This is the cover of the right headlamp on a toy car. It should glow evenly from a single 3 mm white LED.

Coordinates: x right from the car's middle, y forward from the rear axle, z up from the hull's seam. The pocket's corners in (x, z) are (23.8, 3.4), (24, 14.2), (26.2, 16), (49.4, 8.7) and (49.4, 4.4); its sides taper in by 0.7° going aft. The surround's front face passes through x 24, y 187.3, sweeps back 16° toward the outside and leans back 3°. The pocket is some 3 to 6 mm deep, and its floor is the curved nose of the hull. The LED is at x 33, z 9, with its tip at y 181.8.

It meets kerbs, sand and water. 100,000 a year.

One LED sits off centre, 16 mm from the far end, so a clear cover would show a bright dot. Opal polycarbonate softens the dot, and it takes knocks that would crack acrylic.

The lens alone can't make the glow even. With the LED's tip about 1 mm behind the front, a 60° beam would light a patch some 4 mm across, on a front 26 mm wide. The milky plastic would only blur that patch, and a black hull behind it would soak up stray light. So the room behind the front takes a clear polycarbonate light guide, which is asked for as a new piece. It lies against the lens's inside, 0.2 mm clear of the side walls. Its back follows the curve of the pocket's floor, 0.3 mm clear of it but for three pips 0.2 mm high, so it is 2.1 mm thick at the LED and 1.2 mm at the far end.

A stub on the guide's back, 1.2 mm long, stands in the LED's hole and takes in the beam. It widens with the beam, from 3 mm across at its end to 3.8 mm at the guide. Over it, a conical dimple in the guide's front, 2.2 mm deep with sides at 45° to the beam, turns the light sideways. Polycarbonate reflects all light that meets its surface from inside at more than 39° from square. The middle of the beam meets the dimple at 45°, and its edges, which spread 18° in the plastic, at more. Off the side of a straight stub they would glance inward, meet the dimple at 45 - 18 = 27° and go through. The front is swept 16°, so the light then meets it at 90 - 16 - 18 = 56° or more, and runs on toward the far end. A flat 1.2 mm across at the dimple's bottom, where the beam is 3.7 mm across, lets some 10% of it straight on, for the 13% of the front that lies over the dimple. White dots on the guide's back, which crowd toward the ends, let out the rest; their spacing has to be settled on a lit sample.

The upper hull's designer is asked to move the LED back 2.2 mm, which puts its tip at y 179.6, 1 mm behind the pocket's floor, and to widen the mouth of its hole to 3.8 mm over the last 0.9 mm, to clear the stub. The pocket's floor and sides are to be painted white, except where the lens is bonded, to send back what leaves the guide's back and rim. A coat of 0.03 mm leaves the lens 0.05 mm of play a side. Until the guide, the LED's move and the paint are in, the lamp misses its brief, and the lens shouldn't be made before then. The model below draws only the lens.

The lens is a shallow box, open at the back. The front is 1.5 mm thick (1.6 mm measured fore and aft) and stands 0.4 mm proud of the surround, parallel to it. Its inside is about 2.4 mm ahead of the pocket's floor at the LED, which is the room for the light guide. The side walls are about 1.3 mm thick.

The outline is 0.08 mm smaller than the pocket all round and has the same taper, so it slides in and centres itself. The back edges are cut to the curve of the hull's nose and rest on the pocket's floor. The lens is bonded there; it has no clips to show through the milky front. Everything draws fore and aft, so the injection mould needs no slides.

The model, in build123d:

```python
"""Right lens."""

import math
from functools import cache
from build123d import *

DRAFT = 0.7
TRIM_WALL = 1.6
HULL_HALF = 52
RIM_Z = -1.2
DECK_KEEL = [(-26.5, RIM_Z), (-24.6, 12), (-19.3, 24), (-9.3, 33.6), (5, 38.8), (23, 40.2), (55, 38.3), (100, 35.4), (141, 37.8), (160, 36.5), (175, 28.8), (183, 14.3), (185, RIM_Z)]
DECK_SIDE = [(-18.3, RIM_Z), (-17, 9), (-13.6, 17.8), (-6, 24.8), (5.5, 29), (23, 30.5), (55, 29.3), (100, 27.3), (140, 29.8), (156, 28.8), (168.5, 23.4), (175.2, 11.8), (177, RIM_Z)]
SIDE_LENS = [(23.8, 3.4), (24, 14.2), (26.2, 16), (49.4, 8.7), (49.4, 4.4)]
BEZEL_FACE, BEZEL_SWEEP, BEZEL_LEAN, BEZEL_ROOT_Y = (24, 187.3), 16, 3, 166  # a point (x, y) of its face, degrees swept and leant back, and where it runs into the deck
LENS_PROUD = 0.4


def slope(degrees):
    return math.tan(math.radians(degrees))


def polygon(points):
    return Wire.make_polygon([Vector(p) for p in points])


def ruled(*wires):
    """A solid ruled between outlines, whose flat sides are true planes."""
    faces = []
    for face in Solid.make_loft(list(wires), ruled=True).faces():
        sides = face.outer_wire().order_edges()
        flat = all(side.length - (side @ 1 - side @ 0).length < 1e-7 for side in sides) and face.is_planar
        faces.append(Face(polygon(side @ 0 for side in sides)) if flat else face)
    return Solid(Shell(faces))


def inset(points, by):
    """A flat polygon with each side moved inward."""
    ring = [Vector(p) for p in points]
    hand = math.copysign(1, sum(a.cross(b).Z for a, b in zip(ring, ring[1:] + ring[:1])))
    moved = []
    for a, p, b in zip(ring[-1:] + ring[:-1], ring, ring[1:] + ring[:1]):
        m, n = (Vector(-v.Y, v.X).normalized() * hand for v in (p - a, b - p))
        q = p + (m + n) * (by / (1 + m.dot(n)))
        moved.append((q.X, q.Y))
    return moved


def lengthwise(outline, y0, y1, draft=DRAFT):
    """An (x, z) polygon at y0, drawn to y1."""
    return ruled(polygon((x, y0, z) for x, z in outline), polygon((x, y1, z) for x, z in inset(outline, abs(y1 - y0) * slope(draft))))


def arch(x, points, pattern, closed_aft=False):
    """A section along the hull: a spline through (y, z) points, closed by its chord. Sections of one loft share the spacing of pattern."""
    steps = [0]
    for a, b in zip(pattern, pattern[1:]):
        steps.append(steps[-1] + math.dist(a, b))
    spots = [Vector(x, y, z) for y, z in points]
    rise = math.copysign(1, points[1][1] - points[0][1])
    ways = [Vector(0, slope(2.5), rise), (spots[-1] - spots[-2]).normalized() if closed_aft else Vector(0, slope(2.5), -rise)]
    ways = [way * (spots[i] - spots[j]).length / abs(steps[i] - steps[j]) for way, (i, j) in zip(ways, ((1, 0), (-1, -2)))]
    corners = [spots[-1], Vector(x, spots[-1].Y, spots[0].Z), spots[0]] if closed_aft else [spots[-1], spots[0]]
    return Wire([Edge.make_spline(spots, ways, parameters=steps, scale=False), *(Edge.make_line(a, b) for a, b in zip(corners, corners[1:]))])


def swollen(points, by):
    """An arch made larger by so much at both ends and at its crown."""
    (tail, base), nose = points[0], points[-1][0]
    middle, height = (tail + nose) / 2, max(abs(z - base) for _, z in points)
    return [(middle + (y - middle) * (1 + by / (nose - middle)), base + (z - base) * (1 + by / height)) for y, z in points]


def barrel(keel, side, half, grow):
    """A body whose arches change with the square of the distance from the hull's middle."""
    share = (half / HULL_HALF) ** 2
    edge = [(a + (c - a) * share, b + (d - b) * share) for (a, b), (c, d) in zip(keel, side)]
    return Solid.make_loft([arch(x, swollen(points, grow), keel) for x, points in ((-half, edge), (0, keel), (half, edge))])


@cache
def deck(grow=0.0, half=HULL_HALF):
    return barrel(DECK_KEEL, DECK_SIDE, half, grow)


def bezel_place(ahead=0.0):
    """The right lamp bezel's face, moved forward."""
    return Plane(Location((BEZEL_FACE[0], BEZEL_FACE[1] + ahead, 0), (BEZEL_LEAN, 0, -BEZEL_SWEEP)) * Location((0, 0, 0), (-90, 0, 0)))


def bezel_front(ahead=0.0):
    """All that lies ahead of that face."""
    return Solid.make_box(200, 200, 80, Plane((-100, -100, 0))).moved(bezel_place(ahead).location)


def lens_pocket(play=0.0):
    return lengthwise(inset(SIDE_LENS, play), BEZEL_FACE[1] + 2, BEZEL_ROOT_Y + 4)


@cache
def make_right_lens():
    with BuildPart() as lens:
        add(lens_pocket(0.08) - bezel_front(LENS_PROUD))
        add(lengthwise(inset(SIDE_LENS, 1.4), BEZEL_ROOT_Y + 6, BEZEL_FACE[1] + 3) - bezel_front(LENS_PROUD - TRIM_WALL), mode=Mode.SUBTRACT)  # the light guide's room
        add(deck(-0.2), mode=Mode.SUBTRACT)
    return lens.part


result = make_right_lens()
```
